- The wearer's push-button on the back of a prosthetic hand: short presses change the grip, a long one switches off.
- Datum: the button's axis, z = 0 on the circuit board.
- Below: a tactile switch, stem top at z 7.0, stem 3.5 mm across, 0.3 mm of travel, 3.5 N.
- Around: a fixed ring, bore 19.6 mm, outside 22 mm, from z 10.4 to 15.7.
- Under the ring: a fixed seat at z 8.6 with a 19.6 mm hole. Two legs of the ring, up to 10 mm wide, pass down through it at +y and -y, and the cap must clear them.
- The cap must not fall out or overload the switch when the hand is leaned on.
- Heights in this stack may vary by a few tenths from arm to arm.
- Pressed with a fingertip, often without looking.

A few tenths of scatter are as much as the switch's whole 0.3 mm of travel, so a fixed plunger would sometimes miss it and sometimes hold it down. I put a thread-forming 2 mm screw into a post under the cap instead. Its head meets the stem, and it can be set 0.6 mm either way.

Four lugs, 3 mm wide and 1.5 mm thick, reach 0.8 mm under the ring. They keep the cap in, and after 0.3 mm they land on the seat to take a hard push. The switch's own travel ends at the same 0.3 mm, so it has nothing in hand: if the screw already presses the stem in at rest, the switch bottoms first and takes the push. Start with the screw right in, and back it out only until a press clicks; that leaves the switch whatever travel it has past its click.

The cap is 19.2 mm across, which leaves 0.2 mm all round, and stands 0.2 mm above the ring so that a finger finds it. It is hollow, with a 1.3 mm skirt and a 1.8 mm top; the top edge is rounded by 0.6 mm.

Sintered PA12, finger face up.

The model, in FreeCAD:

```python
"""Button cap. Four lugs lie between the light ring and the cover's seat, and end its travel; the ring is glued in over a shim, which sets that travel.
Here z = 0 lies 4.6 below the circuit board's upper face, from which the brief counts."""

import FreeCAD as App
import Part
from FreeCAD import Vector

PILOT = 0.8  # pilot hole of a thread-forming screw, over its diameter
BOARD_Z = 3.6
BOARD_T = 1
BOARD_TOP = BOARD_Z + BOARD_T
BUTTON_SEAT = 13.2
BUTTON_TOP = 20.3
BUTTON_TRAVEL = 0.3
RING_D = 22
RING_BORE = 19.6
RING_BOTTOM = 15
SWITCH_H = 7
SWITCH_STEM_D = 3.5
BUTTON_SCREW_HEAD, BUTTON_SETTING = 1.66, 0.6  # a screw under the cap is set, so far either way, until a press just clicks the switch


def both(half):
    return -half, half


def slab(x, y, z):
    """A box between limits."""
    return Part.makeBox(x[1] - x[0], y[1] - y[0], z[1] - z[0], Vector(x[0], y[0], z[0]))


def rod(d, z):
    """A cylinder along z, between limits."""
    return Part.makeCylinder(d / 2, z[1] - z[0], Vector(0, 0, z[0]))


lug_z = (BUTTON_SEAT + BUTTON_TRAVEL, RING_BOTTOM)
part = rod(RING_BORE - 2 * 0.2, (lug_z[0], BUTTON_TOP + 0.2))
part = part.makeFillet(0.6, [e for e in part.Edges if e.CenterOfMass.z > BUTTON_TOP])
lug = slab((RING_BORE / 2 - 1, RING_D / 2 - 0.4), both(1.5), lug_z)
part = part.multiFuse([lug.rotated(Vector(0, 0, 0), Vector(0, 0, 1), angle) for angle in (45, 135, 225, 315)]).removeSplitter()
part = part.cut(rod(RING_BORE - 3, (0, BUTTON_TOP - 1.6)))
part = part.fuse(rod(SWITCH_STEM_D + 1, (BOARD_TOP + SWITCH_H + BUTTON_SCREW_HEAD + BUTTON_SETTING, BUTTON_TOP - 1))).removeSplitter()
part = part.cut(rod(2 * PILOT, (0, BUTTON_TOP - 1)))

result = part.removeSplitter()
Part.show(result)
```
